- Job: the upright of a hand-guided pallet turner that hangs on a wire. It joins the arm at the top to the turning head at the foot.
- Datum: centre of the section, at the foot.
- Arm: a 30 x 40 mm tube on the front face, its top 1,320 above the foot.
- Foot: two 20 mm plates lap the front and back faces by about 25.
- Handle rail: 19 bosses of 15 mm diameter on the back face, tapped M4 right through, from 86 to 1,166 at 60 pitch.
- Valve cabinet: M5 fixings on one side face at 976, 1,102 and 1,238.
- Cylinder lug: a bar 10 thick and 28 high passes from side to side, 389 up and 7 behind centre. A cylinder loads it with up to 1.9 kN, 66 from the centre plane.
- Load: 290 N m of forward bending; 550 in the proof test.
- The tool is at its mass limit. 40 a year, indoors.

Bending rules this part and mass is short, so it is a closed tube with its longer side fore and aft: 50 x 40 x 2.5 mm in S355, sawn to 1,320 mm. At the holed back wall, 290 N m gives just under 60 MPa, and the proof load about 107.

A 2.5 mm wall is thin for threads. The cabinet's M5 screws therefore get rivet nuts in three 7 mm holes, drilled through the near wall only. The rail's M4 threads lie in the welded bosses, and a 6 mm hole under each lets the tap run out.

The lug's slot, 10.4 x 30.4 mm, goes through both side walls. The bar can then be welded to each, and its pull doesn't twist one wall alone. The cylinder's load adds 1,870 N x 0.066 m = 123 N m sideways below the lug, about 25 MPa. The slot sits near the middle of each side wall, where forward bending is at most half its peak.

The part in FreeCAD (millimetres):

```python
"""Mast."""

import math
import FreeCAD as App
import Part
from FreeCAD import Vector

X = Vector(1, 0, 0)
MINUS_Y = Vector(0, -1, 0)


def polar(radius, angle):
    return (radius * math.cos(math.radians(angle)), radius * math.sin(math.radians(angle)))


THIN_NUT = {6: (10, 3.2), 8: (13, 4), 12: (18, 6), 16: (24, 8)}  # ISO 4035: across flats, height
PLATE = 10  # jaws, lug, brackets and rocker
MAST = (50, 40, 2.5)  # deep, wide, wall
MAST_FOOT, BEAM_Z = 160, 1480
MAST_BACK, MAST_SIDE = MAST[0] / 2, MAST[1] / 2
RAIL_PITCH = 60
TURN_Z = 44
MODULE, PINION_TEETH, GEAR_TEETH = 2.5, 16, 32
CENTRES = MODULE * (PINION_TEETH + GEAR_TEETH) / 2
ROCKER_Z = TURN_Z + CENTRES
TURN_STROKE = 115  # the eye's rise, between the rocker's stops
ROCKER_SWING = 180 * PINION_TEETH / GEAR_TEETH
ROCKER_R = TURN_STROKE / 2 / math.sin(math.radians(ROCKER_SWING / 2))
EYE_Y, EYE_RISE = polar(ROCKER_R, ROCKER_SWING / 2)
ROCKER_X = 2
DRIVE_X = ROCKER_X + PLATE / 2
CYL_WH = 37
CYL_STROKE = 120  # the rocker meets its stops in the cushions, before the piston meets a cap
CYL_SPARE = (CYL_STROKE - TURN_STROKE) / 2
CYL_BODY = 121 + CYL_STROKE
CYL_ADJUST = 3
FLANGE_XD = 32
CLEVIS_CE = 64
CYL_FRONT = FLANGE_XD + CYL_BODY  # these four count down from the upper pin
CYL_SHOULDER = CYL_FRONT + CYL_WH + CYL_STROKE - CYL_SPARE
CYL_NUT = CYL_SHOULDER + CYL_ADJUST
CYL_EYE = CYL_NUT + THIN_NUT[16][1] + CLEVIS_CE
LUG_Y = 66
CYL_LEAN = math.degrees(math.asin((LUG_Y - EYE_Y) / CYL_EYE))
LUG_Z = ROCKER_Z - EYE_RISE + polar(CYL_EYE, CYL_LEAN)[0]
LUG_SLOT = (10.4, 30.4, 2)  # one bar for cylinder and damper passes through the mast and is welded to both walls
BOSS_VENT = 6
HANDLE_RAIL_Z = 786
HANDLE_RAIL_HOLES = [RAIL_PITCH * k for k in range(-9, 10)]
BOSS_Z = [HANDLE_RAIL_Z + s for s in HANDLE_RAIL_HOLES]
RIVET_NUT = (7, 11, 10, 1)
CABINET_SCREW_Z = (1136, 1262, 1398)


def rounded_bar(w, h, radius, length):
    bar = Part.makeBox(w, h, length, Vector(-w / 2, -h / 2, 0))
    corners = [e for e in bar.Edges if e.BoundBox.ZLength > length / 2]
    return bar.makeFillet(radius, corners)


def tube(size, length):
    w, h, wall = size
    outer = rounded_bar(w, h, 2 * wall, length)
    return outer.cut(rounded_bar(w - 2 * wall, h - 2 * wall, wall, length))


MAST_HOLES = [z - MAST_FOOT for z in CABINET_SCREW_Z]
MAST_VENTS = [z - MAST_FOOT for z in BOSS_Z]

mast = tube(MAST, BEAM_Z - MAST_FOOT)
depth = 2 * MAST[2]
cuts = [Part.makeCylinder(RIVET_NUT[0] / 2, depth, Vector(0, depth - MAST_SIDE, z), MINUS_Y) for z in MAST_HOLES]
cuts += [Part.makeCylinder(BOSS_VENT / 2, depth, Vector(MAST_BACK - depth, 0, z), X) for z in MAST_VENTS]
slot = rounded_bar(*LUG_SLOT, 2 * MAST[1]).rotated(Vector(0, 0, 0), X, 90)
cuts.append(slot.translated(Vector(DRIVE_X, MAST[1], LUG_Z - MAST_FOOT)))
mast = mast.cut(cuts)

result = mast
Part.show(result)
```
